Liquid food passes through a metal detector in this length of pipe.

Datum: the detector's middle, both ends alike.
- Bore 47.6 mm, to match the line.
- The aperture is 95 mm square inside. No metal within 130 mm of the middle.
- A steel fitting screws on at each end. Its end face stops 141 mm from the middle. From that face it has an M64 x 2 inside thread 18 mm deep, a relief 64.5 mm across up to 22 mm, then a 58 mm bore that ends in a flat seat at 30 mm.
- A silicone ring, 57.5 x 50 x 2, lies on that seat and is to be pressed to 1.6 mm.
- 6 bar, 80 °C, food contact, daily cleaning.
- Quantity: 60 a year.

No metal is allowed, and the pipe must hold a thread, so it is turned from acetal: food-safe, and strong enough at 80 °C. Each half is finished in its own chucking.

The body is 74 mm across. That leaves 10.5 mm to the aperture on each side and a 5 mm shoulder outside the thread for the fitting to stop on. The shoulder sets the ring's squeeze, not the fitter's arm.

From the shoulder come a relief 61 mm across, the M64 x 2 thread to 19 mm, and a plain nose 57.8 mm across that ends at 28.4 mm. With the seat at 30, this leaves the ring its 1.6 mm.

The nose is the thinnest place, with 5.1 mm of wall: 0.6 × 23.8 / 5.1 = 2.8 MPa. The whole pipe is 338.8 mm long.

The model, in CadQuery:

```python
"""Product tube."""

import cadquery as cq

LEAD_IN = 0.4
BORE = 47.6
TUBE_D = 74
TUBE_HALF = 141
SOCKET_THREAD = 64
SOCKET_RELIEF = 4
SPIGOT_THREAD_L, SPIGOT_RELIEF_D = 19, 61
SEAL_BORE, SOCKET_DEPTH = 58, 30
TUBE_GASKET, TUBE_GASKET_SQUEEZE = (57.5, 50, 2), 0.4  # with the fitting home on its shoulder it fills 92 % of its room, and spreads to the bore when hot
SPIGOT_L = SOCKET_DEPTH - TUBE_GASKET[2] + TUBE_GASKET_SQUEEZE


def turned(*points):
    """A half section of (radius, z) points, revolved about z."""
    return cq.Workplane("XZ").polyline(points).close().revolve(360, (0, 0, 0), (0, 1, 0))


def tube_end():
    """(radius, distance from the shoulder) along one spigot of the product tube."""
    thread, nose = SOCKET_THREAD / 2, SEAL_BORE / 2 - 0.1
    return [(TUBE_D / 2, 0), (SPIGOT_RELIEF_D / 2, 0), (SPIGOT_RELIEF_D / 2, SOCKET_RELIEF), (thread, SOCKET_RELIEF), (thread, SPIGOT_THREAD_L - 1.5), (thread - 1.5, SPIGOT_THREAD_L),
            (nose, SPIGOT_THREAD_L), (nose, SPIGOT_L - LEAD_IN), (nose - LEAD_IN, SPIGOT_L)]


end = [(r, TUBE_HALF + z) for r, z in (*tube_end(), (BORE / 2, SPIGOT_L))]
tube = turned(*end, *[(r, -z) for r, z in end[::-1]])

result = tube
```
